- Two motors sit back to back at the end of a drone's arm, each on its own 6 mm plate. This part ties the plates' side edges together beyond the arm's end, so that neither plate flexes alone.
- Datum: midway between the plates. Their edges lie at heights 29 to 35 above and below, flush with each other.
- Each edge has two M3 threads, 8 deep, at height ±32 and 9 apart along the arm.
- The motors' flared bases begin 0.4 beyond the plates' outer faces.
- Load: up to 200 N along its length, either way, with vibration from the rotors.
- Outdoors, in the downwash.
- 240 a year, one on each side of four arms.

Only a short tie is needed, so it is a flat strip cut by laser from 2 mm 7075-T6. It is 70 mm long, flush with the plates' outer faces, because the motor bases leave no room beyond them.

That puts the holes 3 mm from the ends, and the 1.4 mm of metal past each hole is the weak place. Two holes share 200 N over four shear faces of 1.4 × 2 mm, which gives 18 MPa. The strip itself, 18 mm wide less two holes, sees under 9 MPa.

Two screws at each end, 9 mm apart, also keep the strip from turning like a link. Holes of 3.2 mm leave the M3 screws little play. The strip is the same either way up, so it can't be fitted wrongly.

CAD program (FreeCAD, mm):

```python
"""Pod strut. Drawn flat: the brief's heights run along y, and z = 0 lies against the plates' edges."""

import FreeCAD as App
import Part
from FreeCAD import Vector

HALF_GAP, PLATE_T = 29, 2
SEAT_T = 6
STRUT_W = 18
STRUT_PITCH = 9


def holes(d, points):
    return [Part.makeCylinder(d / 2, PLATE_T + 2, Vector(x, y, -1)) for x, y in points]


CORNERS = [(i, j) for i in (-1, 1) for j in (-1, 1)]
STRUT_HOLES = [(i * STRUT_PITCH / 2, j * (HALF_GAP + SEAT_T / 2)) for i, j in CORNERS]

length = 2 * (HALF_GAP + SEAT_T)
strut = Part.makeBox(STRUT_W, length, PLATE_T, Vector(-STRUT_W / 2, -length / 2, 0))
upright = [e for e in strut.Edges if e.BoundBox.ZLength > PLATE_T / 2]
strut = strut.makeFillet(2, upright)

result = strut.cut(holes(3.2, STRUT_HOLES))
Part.show(result)
```
